Inside the gas tank, the rear phase needs a conductor from its cable bushing up to its busbar.

Datum: the centre of the bushing's end face, which looks to the rear.
- Bushing: copper stem 26 mm across, tapped M12.
- Busbar: 30 mm high and 10 mm thick, with an M10 bolt through it. The joint is on its rear face, 95 mm to the left, 295 mm back and 415 mm up.
- The front phase's conductor, a 20 mm rod, starts 95 mm to the left of the datum. It rises 70 mm and then leans back, by 65 mm at a height of 330 mm.

Keep 40 mm of SF6 to that rod and to the tank. The tank's side wall is 60 mm to the right of the datum. A rib runs across the tank's floor, below and behind the bushing: its top is 54 mm below the datum, and its front edge, rounded 6 mm, is 15 mm behind the datum.

Rating: 630 A continuous, 20 kA for 3 s, 50 kA peak, at 12 kV. One per unit, 600 a year.

A round rod suits this route, which moves sideways, back and up at once: it bends in any plane and has no edges to raise the field. It is 20 mm copper, 314 mm², or 2.0 A/mm² at 630 A.

The rod rises 70 mm, runs in one straight slant and ends upright at the busbar. That takes only two bends of about 50°, both with a 30 mm radius on the centre line. The slant passes the front phase's rod with about 67 mm of gas between them.

Each end is pressed into a palm 39 × 8 mm. All the palms' outer edges are rounded 1.5 mm, as sharp ones would raise the field. That leaves 310 mm², so the rod's copper is only reshaped. Both palms lie behind their joint faces. The holes are 13.5 mm for M12 below and 11 mm for M10 above, and the palms are silvered. At the bushing, the palm's edge stays 40 mm from the side wall.

The upper palm ends 18 mm above its bolt, the lower one only 16 mm below its own. At 18 mm the lower palm would lie 38 mm from the rib on the tank's floor, 2 mm too near. At 16 mm, with its rounded edges, it keeps 40 mm. Its flat ends 14.5 mm below the bolt's axis and still covers the bushing's stem, which reaches 13 mm.

The model, in CadQuery:

```python
"""Rear riser. Origin: on the axis of the bushing's bolt, in the middle of the palm's thickness, 4 mm behind the datum. x points right, y to the rear, z up."""

import cadquery as cq

CLEAR = {3: 3.4, 4: 4.5, 5: 5.5, 6: 6.6, 8: 9, 10: 11, 12: 13.5}
TANK_YS = (285, 777)
SIDE_RIB_ZS = (910, 1115, 1320)
BUSHING_X, BUSHING_Z, BUSHING_PITCH = 161, 700, 95
TRIO = (-BUSHING_PITCH, 0, BUSHING_PITCH)
CABLE_XS = [side * BUSHING_X + x for side in (-1, 1) for x in TRIO]
STEM_INSIDE = 55
PHASE_YS = (435, 550, 665)
ANGLE_OFFSET = 35  # from a phase's line forward to the middle of its busbar
CONTACT_T = 10
BLADE_YS = [y - ANGLE_OFFSET for y in PHASE_YS]
ROD_D, ROD_BEND, PALM_W, PALM_T, PALM_HEEL, PALM_TAPER = 20, 30, 39, 8, 24, 22
PALM_ENDS = (16, 18)  # beyond the lower and the upper bolt; the lower end keeps 40 to the rib on the tank's floor
PALM_EDGE = 1.5  # eases the field
BUS_Z, BUS_HOLE_XS = SIDE_RIB_ZS[1], CABLE_XS[3:5]


def bent_rod(path, last_face):
    """Copper rod with a palm at each end. The path runs from the bushing's bolt, at the origin, to the other; last_face is that bolt's axis."""
    points = [cq.Vector(*p) for p in path]
    ends = [
        cq.Plane(points[0], (0, 1, 0), points[1] - points[0]),
        cq.Plane(points[-1], last_face, points[-2] - points[-1]),
    ]
    necks = [end.toWorldCoords((0, 0, PALM_HEEL + PALM_TAPER)) for end in ends]
    line = cq.Wire.makePolygon([necks[0], *points[1:-1], necks[1]]).fillet(ROD_BEND)
    part = cq.Workplane(ends[0]).workplane(offset=PALM_HEEL + PALM_TAPER).circle(ROD_D / 2).sweep(line)
    for end, bolt, beyond in zip(ends, (12, 10), PALM_ENDS):
        palm = cq.Workplane(end).workplane(offset=-beyond).rect(PALM_T, PALM_W).extrude(beyond + PALM_HEEL)
        # All edges but those at the heel, where the taper goes on
        palm = palm.edges(-cq.DirectionMinMaxSelector(end.zDir)).fillet(PALM_EDGE)
        taper = (
            cq.Workplane(end)
            .workplane(offset=PALM_HEEL)
            .placeSketch(
                cq.Sketch().rect(PALM_T, PALM_W).vertices().fillet(PALM_EDGE),
                cq.Sketch().circle(ROD_D / 2 - 0.05).moved(cq.Location(cq.Vector(0, 0, PALM_TAPER))),
            )
            .loft()
        )
        hole = (
            cq.Workplane(cq.Plane(end.origin, normal=end.xDir))
            .circle(CLEAR[bolt] / 2)
            .extrude(PALM_T, both=True)
        )
        part = part.union(palm).union(taper).cut(hole)
    return part


PALM_Y = TANK_YS[0] + STEM_INSIDE + PALM_T / 2


def riser_path(x, bus_x, y):
    run = y + (CONTACT_T + PALM_T) / 2 - PALM_Y
    return [(0, 0, 0), (0, 0, 70), (bus_x - x, run, 330), (bus_x - x, run, BUS_Z - BUSHING_Z)], (0, 1, 0)


result = bent_rod(*riser_path(CABLE_XS[5], BUS_HOLE_XS[1], BLADE_YS[2]))
```
